A desk globe's half-meridian holds a 200 mm ball by its two poles, on an axis 23.5 degrees from the vertical, and is seen from all sides, so it must be mirror-bright. Taking the ball's centre as datum, a spacer with a 9 mm neck ends at each pole 110 mm out, and a nut with a 9 mm head and a 6 mm sleeve clamps the half-meridian against it with 1,000 N; a 16 mm post with an M4 thread in its top stands vertically below the centre, and its top is shaped to suit. With a hand on the ball, the lower pole takes 48 N along the axis and each pole 10.5 N across it, and the ball with its spacers must go in sideways at assembly. Nothing may foul the ball, which is 100.2 mm in radius over its tape; 40,000 a year.

Mild steel strip, S235, 14 × 3 mm, is blanked, rolled to 110 mm inner radius, polished and chromed. One thickness throughout keeps the rolling even. The holes are drilled afterwards in one jig, so that the pole holes line up.

Those holes are 6.2 mm, to pass the 6 mm sleeves after plating. The ends are rounded about them at 7 mm radius, which leaves 3.9 mm of metal.

The post screw sits 23.5° round from the lower pole. Its 8.4 mm countersink keeps the head flush with the inner face, clear of the ball, and leaves about 1 mm of straight hole beneath. This is the weakest section: at most 48 × 44.5 + 10.5 × 9.2 ≈ 2,230 N mm over 10.7 mm³ gives 210 MPa, under the 235 MPa yield.

The open strip spreads 1 mm under 3 N, so the ball and spacers slide in without extra clearance. The long edges are rounded to 0.3 mm for the hand.

The model, in FreeCAD:

```python
"""Arc. About the ball's centre, with the poles on z."""

import FreeCAD as App
import Part
from FreeCAD import Vector

TILT = 23.5  # the earth's axial tilt, from the vertical
ARC_R, ARC_W, ARC_T = 110, 14, 3  # inner radius, width, thickness
ARC_OUT = ARC_R + ARC_T
ARC_EDGE_R = 0.3  # polished round
SLEEVE_HOLE = 6.2  # in arc and spacer, with room for plating
SINK_D = 8.4  # countersink for a DIN 965 M4 head
M4_CLEAR = 4.5

ORIGIN = Vector(0, 0, 0)
X_AXIS = Vector(1, 0, 0)
Y_AXIS = Vector(0, 1, 0)

# round ends about the pole holes
bottom = -2 * ARC_OUT
p1 = Vector(0, -ARC_W / 2, bottom)
p2 = Vector(ARC_W / 2, 0, bottom)
p3 = Vector(0, ARC_W / 2, bottom)
p4 = Vector(-2 * ARC_OUT, ARC_W / 2, bottom)
p5 = Vector(-2 * ARC_OUT, -ARC_W / 2, bottom)
outline_wire = Part.Wire([
    Part.Arc(p1, p2, p3).toShape(),
    Part.LineSegment(p3, p4).toShape(),
    Part.LineSegment(p4, p5).toShape(),
    Part.LineSegment(p5, p1).toShape(),
])
outline = Part.Face(outline_wire).extrude(Vector(0, 0, 4 * ARC_OUT))
sleeve_holes = Part.makeCylinder(SLEEVE_HOLE / 2, 4 * ARC_OUT, Vector(0, 0, -2 * ARC_OUT))

# over the post
screw_hole = Part.makeCylinder(
    M4_CLEAR / 2, 4 * ARC_T, Vector(0, 0, -ARC_R - 2 * ARC_T)
).rotated(ORIGIN, Y_AXIS, TILT)
sink = Part.makeCone(
    0, SINK_D, SINK_D, Vector(0, 0, -ARC_R - SINK_D / 2)
).rotated(ORIGIN, Y_AXIS, TILT)

ring_base = Vector(0, 0, -ARC_W / 2)
ring = Part.makeCylinder(ARC_OUT, ARC_W, ring_base).cut(
    Part.makeCylinder(ARC_R, ARC_W, ring_base)
)
arc = ring.rotated(ORIGIN, X_AXIS, 90).common(outline)
curved_edges = [e for e in arc.Edges if not isinstance(e.Curve, Part.Line)]
arc = arc.makeFillet(ARC_EDGE_R, curved_edges)
arc = arc.cut(sleeve_holes).cut(screw_hole).cut(sink)

result = arc
Part.show(result)
```
